- Holds two taper-bearing cups apart in a gearbox bore and lets oil through to the bearings.
- Bore in the housing: 55 mm.
- The cup backs must stand 36 mm apart. Each back is a flat ring from 44 to 55 mm diameter.
- A 37 mm sleeve turns inside, on the same axis.
- Measured from the front cup's back, an oil room surrounds the bore from 8 to 32 mm. On the upper shaft the oil stands only 10 mm below the shaft axis.
- The spacer may settle at any angle in its bore.
- Clamping force along the axis: about 7 kN.
- It must slide in and out by hand at overhaul.
- Two per pump, 600 a year.

This is a turned ring of C45, 36 mm long. It lives in oil, so it needs no finish. The outside is 54.94 mm, so that it slides in the 55 mm bore, and the inside is 47 mm, which leaves 5 mm all round the turning sleeve.

Oil has to get in whichever way the ring settles. Four 10 mm holes at mid-length open into the oil room. In the worst position two of them lie at 45° to the bottom, with their centres 18 mm below the shaft axis, still 8 mm under the oil.

The holes cost little strength. Through them, about 480 mm² of steel remains, and 7 kN on that is 15 MPa. Both ends are faced parallel, because they set the cups square.

The model, in OpenSCAD:

```openscad
// Cup spacer.

$fn = 192;

BEARING_OD = 55;
SPACER_L = 36;
SPACER_BORE = 47;
SPACER_HOLE = 10;
SLIP = 0.06;

module ring(bore, outside, z0, z1) {
    translate([0, 0, z0])
        linear_extrude(z1 - z0)
            difference() {
                circle(d = outside);
                circle(d = bore);
            }
}

module spacer_holes() {
    for (a = [0 : 90 : 270])  // one is under the oil, however it is turned
        rotate([0, 0, a])
            translate([BEARING_OD / 2 - SPACER_HOLE, 0, SPACER_L / 2])
                rotate([0, 90, 0])
                    cylinder(d = SPACER_HOLE, h = SPACER_HOLE);
}

difference() {
    ring(SPACER_BORE, BEARING_OD - SLIP, 0, SPACER_L);
    spacer_holes();
}
```
